Fourteen cables and air tubes, together 133 mm² in section, pass through the middle of a robot's elbow drive. A tube must keep them off the drive's hollow shaft, which has a 21 mm bore and spins at up to 4,500 rpm. The tube is held at its two ends by plastic bushes with bores of about 20.2 mm, 4 mm deep; the shoulders at the bottoms of these bores face each other 117 mm apart, and the way through each shoulder is 18.8 mm. The joint turns through 276°, so the lines twist and rub a little inside. We need 200 a year, for dry indoor use.

Everything here is about bore. The shaft leaves 21 mm and the lines want as much of it as they can get, so the wall must be thin and still stay round. Drawn stainless tube of 20 mm with a 0.5 mm wall leaves 19 mm, or 284 mm², which the lines fill to just under half. A plastic tube would need a thicker wall.

The outside has about 0.2 mm of play in the bushes and stands 0.5 mm off the spinning bore all round. The tube is cut to 116 mm, which leaves 1 mm of end float between the shoulders, so it is never clamped between the two halves of the joint.

Sawing and brushing the ends is all the work. The bushes' 18.8 mm openings are smaller than the tube's bore, so the cut edges lie behind them and the lines don't run over them.

The model, in build123d:

```python
"""J3 cable tube, of the elbow drive. It lies along z: z = 0 is the seat of the drive's gear, and the shoulders in the bushes are at z = -90.5 and 26.5."""

import math
from collections import namedtuple
from build123d import *

Gear = namedtuple("Gear", "size ratio rated peak od flange pcd count screw body depth face length bore shaft out_d out_pcd out_count out_screw dowel in_d in_pcd grams")
Tail = namedtuple("Tail", "d brake encoder shaft hub way flat spots plug outlet")


def circle(d, count, start=0):
    return [(d / 2 * math.cos(a), d / 2 * math.sin(a)) for a in (math.radians(start + 360 * k / count) for k in range(count))]


def top(z):
    return Plane.XY.offset(z)


def input_end(gear):
    return gear.face + 1 - gear.length


GEAR_25 = Gear(25, 100, 87, 204, 115, 9, 102, 12, 4, 90, 27.5, 21, 55.5, 29, 35, 76, 57, 12, 4, 6, 42, 35.5, (1428, 420, 200))  # J1, J2: the high-torque series
GEAR_20 = Gear(20, 100, 40, 82, 95, 8, 84, 12, 3, 74, 25.5, 19, 51.5, 21, 26, 62, 46, 8, 4, 6, 34, 27.5, (938, 276, 120))  # J3
FLOOR = {4: 8.5, 3: 8}  # by the screw's size
TUBE_WALL = 0.5
TUBE_FLOAT = 0.5
PLATE_THICK = 6
CAN_END = -23
SHIELD_THICK = 7
RING_TAIL = Tail(68, 15, 9, 38, 46, 21, (0.8, 90), tuple(circle(61, 3, 60)), (25, -13, -11), (31.5, 14, -9))
BRAKE_TOP = CAN_END - SHIELD_THICK


def seat_level(gear):
    """Where the heads of the output screws bear."""
    return gear.face + FLOOR[gear.out_screw]


def tube_d(gear):
    return gear.bore - (2 if gear is GEAR_25 else 1)


def drive_tube_end(gear):
    """The back of a drive's tail plate."""
    return input_end(gear) + BRAKE_TOP - RING_TAIL.brake - RING_TAIL.encoder - PLATE_THICK


gear = GEAR_20

start, end = drive_tube_end(gear) + 1 + TUBE_FLOAT, seat_level(gear) - 1 - TUBE_FLOAT
with BuildPart() as tube:
    with BuildSketch(top(start)):
        Circle(tube_d(gear) / 2)
        Circle(tube_d(gear) / 2 - TUBE_WALL, mode=Mode.SUBTRACT)
    extrude(amount=end - start)

result = tube.part
```
